Two pneumatic slides in a test cell are lower than the servo slide beside them, and this part lifts each by 8 mm so that all the carriages run level. Measured from the middle of the slide's front bolt pair, with y along the slide, the slide is 60 mm wide at its foot, reaches from y = −6 to 497 and is held by M5 screws from above at (±24, 0) and (±24, 491), which enter this part by 7 mm. The table below has M5 threads at (±36, 45), (±36, 236) and (±36, 427). The slide pushes with up to 190 N, there is room for 43 mm to each side of its centre line, and 80 pieces are needed a year.

The 8 mm lift sets the thickness, so this is a flat 6061 plate, cut and milled, 85 × 525 × 8 mm. It supports the slide over its full length. Aluminium also keeps it light: 0.085 × 0.525 × 0.008 m³ × 2700 is 1.0 kg.

The slide's four M5 screws thread into the plate itself, through its full thickness, which holds their 7 mm.

The six screws to the table stand at ±36 mm, just outside the slide's foot, so they can be reached with the slide in place. Their heads sit in pockets 5.5 mm deep, below the surface, with 2.5 mm of metal under them. Six screws share 190 N, so friction holds the plate easily. The width of 85 mm leaves 1.75 mm outside the pockets.

The plate has no dowel hole. The table has none to match it, and at x = 34 mm, beside the screws, it would lie outside the slide's foot, which ends at 30 mm. It would be reamed in 80 plates a year and locate nothing. The plate is anodised.

CAD program (FreeCAD, mm):

```python
"""Sub plate. Its underside is z = 0, and the middle of the slide's front bolt pair is at x = 0, y = -592."""

import FreeCAD as App
import Part
from FreeCAD import Vector


def grid(xs, ys):
    return [(x, y) for x in xs for y in ys]


def pair(half, middle=0):
    return middle - half, middle + half


CLEAR = {3: 3.4, 4: 4.5, 5: 5.5, 6: 6.6, 8: 9}
SINK = {3: 6.2, 4: 7.8, 5: 9.5, 6: 11, 8: 14}
AIR_BOLTS = grid(pair(24), (-592, -101))
SUB_PLATE, SUB_THICK, SUB_BOLTS = (-42.5, 42.5, -610, -85), 8, grid(pair(36), (-547, -356, -165))


def rounded_plate(x0, x1, y0, y1, thick, radius):
    box = Part.makeBox(x1 - x0, y1 - y0, thick, Vector(x0, y0, 0))
    corners = [e for e in box.Edges if e.BoundBox.ZLength > thick / 2]
    return box.makeFillet(radius, corners)


def holes(shape, diameter, points, start, end):
    bottom, depth = min(start, end), abs(end - start)
    return shape.cut([Part.makeCylinder(diameter / 2, depth, Vector(x, y, bottom)) for x, y in points])


def sunk(shape, size, points, face, seat, end):
    """Counterbored holes for cap screws whose heads bear at seat."""
    shape = holes(shape, SINK[size], points, face, seat)
    return holes(shape, CLEAR[size], points, face, end)


plate = rounded_plate(*SUB_PLATE, SUB_THICK, 2)
plate = sunk(plate, 5, SUB_BOLTS, SUB_THICK, 2.5, 0)
plate = holes(plate, 5, AIR_BOLTS, 0, SUB_THICK)

result = plate
Part.show(result)
```
